Design the lid that is also the robot's control panel. It closes a hatch in a roof that slopes at 20 degrees, 256 mm long and 1,180 wide. Datum: the hatch's middle; x down the slope, y to the right, in mm.

Round the hatch stand bars 9.5 high, outer edges at x ±118 and y ±538, with M6 threads at (±105.3; 0, ±490) and (0, ±525.3). They may stray 1.5. A 6 mm sponge on them is to be squeezed to 4.

Fittings:
- M22: stops (−7, ±435), gauge (−7, 155), start button (−7, 320), socket (5, −195)
- M32: charging socket (5, −275)
- Main switch (−7, −45): 56 mm body, four M4 on a 56 square
- M4 magnet screw (50, −235)
- Flap over both sockets, kept shut by that magnet: its hinge bar, 12.7 round and 195 long, lies along y and is welded on at (−72, −235)

A fist on a stop gives about 200 N. Rain and hosing, IP55. Thirty a year.

Thirty a year with this many holes points to laser-cut sheet: 2.28 mm S235, folded to a shallow pan of 250 x 1,090 mm.

The four skirts are 15.8 mm high. They land on the roof when the sponge is at 4 mm. The screws stand 18.6 mm inside them, so a hard pull can still dish the sheet onto the sponge: it yields at about 0.8 kN, and 5 N m on an M6 gives some 4 kN. Turn the screws only until the skirts land; medium threadlocker keeps them there. The skirts clear the bars by 4.7 mm. The seal lies on the bars, inside the skirts, so the corners can stay open and need no welding.

Eight screw holes of 9 mm allow for bars that stray 1.5. The M22 fittings get 22.3 mm holes, the charging socket 32.3 and the switch 57. The screw holes' edges stay over 10 mm from the bends, so all holes are cut in the flat and stay round.

The model, in OpenSCAD:

```openscad
// Slope cover.

$fn = 96;
eps = 0.01;

COVER_T = 2.28;
COVER_HALF = 545;
COAMING_W = 25.4;
COAMING_H = 9.525;
COAMING_IN = 7;
GASKET_SET = 4;
COVER_H = COAMING_H + GASKET_SET + COVER_T;  // the skirts land on the hull and set the gasket's squeeze
SCREW_IN = COAMING_IN + COAMING_W / 2;
COVER_HOLE = 9;  // under flanged heads; the coaming's bars are welded on a template, and may still stray 1.5
HATCH_LENGTH = 250;
CROSS_SCREWS = [-490, 0, 490];
SIDE_SCREWS = [0];
STOPS = [[-7, -435], [-7, 435]];
SWITCH_AT = [-7, -45];
GAUGE_AT = [-7, 155];
START_AT = [-7, 320];
CHARGE_AT = [5, -275];  // sockets under the flap
USER_AT = [5, -195];
PANEL_HOLE = 22.3;
CHARGE_HOLE = 32.3;
SWITCH_HOLE = 57;
SWITCH_SCREWS = 56;
MAGNET_AT = [50, -235];
CLEARANCE = 4.5;  // M4

function corners(length, width) =
    [for (i = [-1, 1], j = [-1, 1]) [i * length / 2, j * width / 2]];

function about(centre, points) = [for (p = points) centre + p];

function hatch_screws() =
    let (along = HATCH_LENGTH / 2 - SCREW_IN)
    [
        for (s = [-1, 1], y = CROSS_SCREWS) [s * along, y],
        for (s = [-1, 1], x = SIDE_SCREWS) [x, s * (COVER_HALF - SCREW_IN)]
    ];

// Rectangle standing on y = 0, with its two upper corners rounded.
module arch(width, height, r) {
    hull() {
        translate([-width / 2, 0])
            square([width, height - r]);
        for (s = [-1, 1])
            translate([s * (width / 2 - r), height - r])
                circle(r);
    }
}

// Section of a folded sheet; the inner radius is one thickness.
module channel(width, height, t) {
    difference() {
        arch(width, height, 2 * t);
        translate([0, -eps])
            arch(width - 2 * t, height - t + eps, t);
    }
}

// A sheet with four skirts folded down to z = 0 and open corners.
module pan(length, width, height, t) {
    rotate([90, 0, 0])
        linear_extrude(width - 4 * t, center = true)
            channel(length, height, t);
    rotate([90, 0, 90])
        linear_extrude(length - 4 * t, center = true)
            channel(width, height, t);
}

module holes(points, d) {
    for (p = points)
        translate([p[0], p[1], COVER_H - COVER_T - eps])
            cylinder(d = d, h = COVER_T + 2 * eps);
}

// Every hole of the cover.
module cover_holes() {
    holes(hatch_screws(), COVER_HOLE);
    holes(concat(STOPS, [GAUGE_AT, START_AT, USER_AT]), PANEL_HOLE);
    holes([CHARGE_AT], CHARGE_HOLE);
    holes([SWITCH_AT], SWITCH_HOLE);
    holes(concat(about(SWITCH_AT, corners(SWITCH_SCREWS, SWITCH_SCREWS)), [MAGNET_AT]), CLEARANCE);
}

module cover() {
    difference() {
        pan(HATCH_LENGTH, 2 * COVER_HALF, COVER_H, COVER_T);
        cover_holes();
    }
}

cover();
```
